This wall closes the front of a pallet truck's body frame, joins its upright walls and carries the front fittings. Measured from the centre line and the floor, its outside is flat to 167.5 mm each side, then slopes back 14.8° to side walls whose inner faces are at 304.5. M4 screws hold a contact panel at ±85 and skirts at ±114 (both at heights 46 and 92), and a cover at ±152 and 132 along each slope (height 116). Behind it hang a controller and a converter, 0.5 kg together, on M4 screws: at 36 ± 60, heights 163 and 193, and at −86 ± 20, height 178. Clear ways are needed for a 134 × 46 insulator centred at height 85.5, 18 mm sensors at ±145, height 66, and 90 × 28 lights centred 92 along each slope, height 94. Screw heads underneath reach height 26. It takes indoor knocks; 200 a year.

One sheet can follow the whole front, so I laser-cut it from 4 mm S235 and bend it once at each slope. Four millimetres takes an M4 thread directly, so the panel, skirts and cover need no nuts.

The wall runs from height 28, which clears the screw heads by 2 mm, up to 150. Only the controller and the converter need more height, so a tab 258 mm wide rises to 204 in the middle and the ends stay low. Their screws are countersunk from the front, where the cover passes close by.

The insulator gets a 140 × 52 window and the sensors 20 mm holes. Each light reaches 137 mm along a slope that ends at about 143. A strip left beyond it would be under 6 mm wide, so I run the opening out through the end. Two arms, 49 and 39 mm high, remain to be welded to the side wall.

The part in build123d (millimetres):

```python
"""Front wall. Follows the front. It is open behind the charging strips, the low sensors and the lights."""

import math
from build123d import *

SIDES = (-1, 1)
UP = (0, 0, 1)
DOWN = (0, 0, -1)
FRONT = (0, -1, 0)
REAR = (0, 1, 0)
STANDING = (Align.CENTER, Align.CENTER, Align.MIN)
HANGING = (Align.CENTER, Align.CENTER, Align.MAX)
PITCH = {3: 0.5, 4: 0.7, 5: 0.8, 6: 1, 8: 1.25}  # ISO metric coarse
CLEARANCE = {3: 3.4, 4: 4.5, 5: 5.5, 6: 6.6, 8: 9}


def polar(radius, angle, centre=(0, 0)):
    return (centre[0] + radius * math.cos(math.radians(angle)), centre[1] + radius * math.sin(math.radians(angle)))


def corners(x, y, centre=(0, 0)):
    return [(centre[0] + i * x, centre[1] + j * y) for i in SIDES for j in SIDES]


def spread(points, centre):
    return [(centre[0] + x, centre[1] + y) for x, y in points]


LINK_X = 163.5
WALL_T = 8
WALL_GAP = 65
LINK_GRIP = WALL_GAP + 2 * WALL_T
BODY_HALF = 312
BODY_FRONT = -282
CREASE_X = 168
FACET_Y = -244
COVER_T = 1.5
COVER_GAP = 2  # to the frame, all round; grommets bridge it at the screws
SKIN = COVER_T + COVER_GAP
COVER_SCREW = (152, 116)
FACET_SCREW_ALONG = 132
PANEL_SCREWS = corners(85, 23, (0, 69))
SKIRT_FRONT_SCREWS = [(114, 46), (114, 92)]
LOW_EYE = (145, 66)
LOW_EYE_D = 18
STRIP_Z = (76, 95)
STRIP_MID = sum(STRIP_Z) / 2
INSULATOR = (134, 46, 5)
FACET_ANGLE = math.degrees(math.atan2(FACET_Y - BODY_FRONT, BODY_HALF - CREASE_X))
LIGHT_ALONG = 92
LIGHT_Z = 101
LENS_FLANGE = (90, 28, 3.5)
LIGHT_DROP = 7
FRAME_T = 4
FRAME_LOW = 28
FRONT_WALL_TOP = 150
FRAME_FRONT = BODY_FRONT + SKIN
FRAME_SIDE = BODY_HALF - SKIN
BAY_HALF = LINK_X - LINK_GRIP / 2
CASE_Z, FRONT_TAB_TOP = 178, 204  # heights of the middle of the controller and the converter, and of the top of the tab that carries them
SAFETY_X = 36
SAFETY_SCREWS = corners(60, 15)
DOCK_X = -86
DOCK_SCREWS = [(-20, 0), (20, 0)]


def outline(points, rounds=0):
    """A polygon; rounds is one radius for all corners, or a radius for each."""
    radii = rounds if isinstance(rounds, (list, tuple)) else [rounds] * len(points)
    with BuildSketch() as shape:
        with BuildLine():
            Polyline(*points, close=True)
        make_face()
        for point, radius in zip(points, radii):
            if radius:
                fillet(shape.vertices().sort_by_distance((*point, 0))[0], radius)
    return shape.sketch


def shifted(path, by):
    """A path of straight lines, moved to its left."""
    ways = [math.degrees(math.atan2(b[1] - a[1], b[0] - a[0])) for a, b in zip(path, path[1:])]
    halves = [(come, ((go - come + 180) % 360 - 180) / 2) for come, go in zip([ways[0], *ways], [*ways, ways[-1]])]
    return [polar(by / math.cos(math.radians(half)), come + half + 90, point) for point, (come, half) in zip(path, halves)]


def bent(path, thickness, radius):
    """The section of a bent sheet that lies to the left of the path; radius is the inside one."""
    lefts = [(b[0] - a[0]) * (c[1] - b[1]) > (b[1] - a[1]) * (c[0] - b[0]) for a, b, c in zip(path, path[1:], path[2:])]
    near = [0, *(radius + thickness * left for left in lefts), 0]
    far = [0, *(radius + thickness * (not left) for left in lefts), 0]
    return outline([*path, *shifted(path, thickness)[::-1]], near + far[::-1])


def drilled(at, d, depth, along=DOWN, **more):
    return {"at": at, "along": along, "d": d, "depth": depth, **more}


def countersunk(at, m, depth, along=DOWN):
    return drilled(at, CLEARANCE[m], depth, along, countersink=round(2.24 * m, 1))  # ISO 10642


def tapped(at, m, depth, along=DOWN, pitch=None, blind=False):
    """Depth is the thread's; a blind hole is drilled three pitches deeper."""
    pitch = pitch or PITCH[m]
    return drilled(at, round(m - pitch, 2), depth + 3 * pitch * blind, along, tap=m, tap_depth=depth, pitch=pitch, blind=blind)


def cut_holes(holes):
    """Cuts a list of holes in the piece that is being built. Threads are plain, at their major diameter."""
    for hole in holes:
        with Locations(Plane(hole["at"], z_dir=-Vector(hole["along"]))):
            Cylinder(hole.get("ream", hole["d"]) / 2, hole["depth"], align=HANGING, mode=Mode.SUBTRACT)
            if "tap" in hole:
                Cylinder(hole["tap"] / 2, hole["tap_depth"], align=HANGING, mode=Mode.SUBTRACT)
            if "countersink" in hole:
                Cone(0, hole["countersink"] / 2, hole["countersink"] / 2, align=HANGING, mode=Mode.SUBTRACT)
            if "exit" in hole:
                with Locations((0, 0, -hole["depth"])):
                    Cone(hole["countersink"] / 2, 0, hole["countersink"] / 2, align=STANDING, mode=Mode.SUBTRACT)
            if hole.get("blind"):
                with Locations((0, 0, -hole["depth"])):
                    Cone(0, hole["d"] / 2, 0.3 * hole["d"], align=HANGING, mode=Mode.SUBTRACT)


def facet(side, along=LIGHT_ALONG, z=LIGHT_Z):
    """The frame's face behind a front facet: z looks outward, y up."""
    crease = shifted([(0, BODY_FRONT), (CREASE_X, BODY_FRONT), (BODY_HALF, FACET_Y)], SKIN)[1]
    x, y = polar(along, FACET_ANGLE, crease)
    return Plane((side * x, y, z), x_dir=(*polar(1, side * FACET_ANGLE), 0), z_dir=(*polar(1, side * FACET_ANGLE - 90), 0))


def behind_facet(x):
    """Where the inside of the front wall lies at x."""
    crease = shifted(body_front(0)[2:5], SKIN + FRAME_T)[1]
    return crease[1] + (x - crease[0]) * math.tan(math.radians(FACET_ANGLE))


def frame_front(along):
    """The frame's outside in plan, from one facet round the front to the other."""
    return [tuple(facet(s, end).origin)[:2] for s, end in ((-1, along), (-1, 0), (1, 0), (1, along))]


def body_front(end_y):
    """The cover's outside in plan, from one side round the front to the other."""
    right = [(CREASE_X, BODY_FRONT), (BODY_HALF, FACET_Y), (BODY_HALF, end_y)]
    return [(-x, y) for x, y in right[::-1]] + right


COVER_FIXINGS = [at for s in SIDES for at in (Plane((s * COVER_SCREW[0], FRAME_FRONT, COVER_SCREW[1]), z_dir=FRONT), facet(s, FACET_SCREW_ALONG, COVER_SCREW[1]))]  # on the frame, z outward
FRONT_WALL_HOLES = [tapped((x, FRAME_FRONT, z), 4, FRAME_T, REAR) for x, z in PANEL_SCREWS + [(s * x, z) for s in SIDES for x, z in SKIRT_FRONT_SCREWS]]
FRONT_WALL_HOLES += [tapped(tuple(at.origin), 4, FRAME_T, tuple(-at.z_dir)) for at in COVER_FIXINGS]
FRONT_CASE_SCREWS = spread(SAFETY_SCREWS, (SAFETY_X, CASE_Z)) + spread(DOCK_SCREWS, (DOCK_X, CASE_Z))
FRONT_WALL_HOLES += [countersunk((x, FRAME_FRONT, z), 4, FRAME_T, REAR) for x, z in FRONT_CASE_SCREWS]
FRAME_CORNER = (FRAME_SIDE - FRAME_T, behind_facet(FRAME_SIDE - FRAME_T))
FRONT_WALL_END = facet(1, 0).to_local_coords(Vector(FRAME_CORNER)).X

with BuildPart() as wall:
    extrude(Plane.XY.offset(FRAME_LOW) * bent(frame_front(FRONT_WALL_END), FRAME_T, FRAME_T), FRONT_WALL_TOP - FRAME_LOW, dir=UP)
    with Locations((0, FRAME_FRONT + FRAME_T / 2, FRONT_WALL_TOP)):
        Box(2 * (BAY_HALF + WALL_T - 2), FRAME_T, FRONT_TAB_TOP - FRONT_WALL_TOP, align=STANDING)
    with BuildSketch(Plane.XZ.offset(-FRAME_FRONT)):
        with Locations((0, STRIP_MID)):
            RectangleRounded(INSULATOR[0] + 6, INSULATOR[1] + 6, 4)
        with Locations([(s * LOW_EYE[0], LOW_EYE[1]) for s in SIDES]):
            Circle(LOW_EYE_D / 2 + 1)
    extrude(amount=-FRAME_T, mode=Mode.SUBTRACT)
    for side in SIDES:
        with BuildSketch(facet(side)):
            with Locations((side * 8, -LIGHT_DROP)):
                RectangleRounded(LENS_FLANGE[0] + 26, LENS_FLANGE[1] + 6, 4)
        extrude(amount=-FRAME_T, mode=Mode.SUBTRACT)
    cut_holes(FRONT_WALL_HOLES)

result = wall.part
```
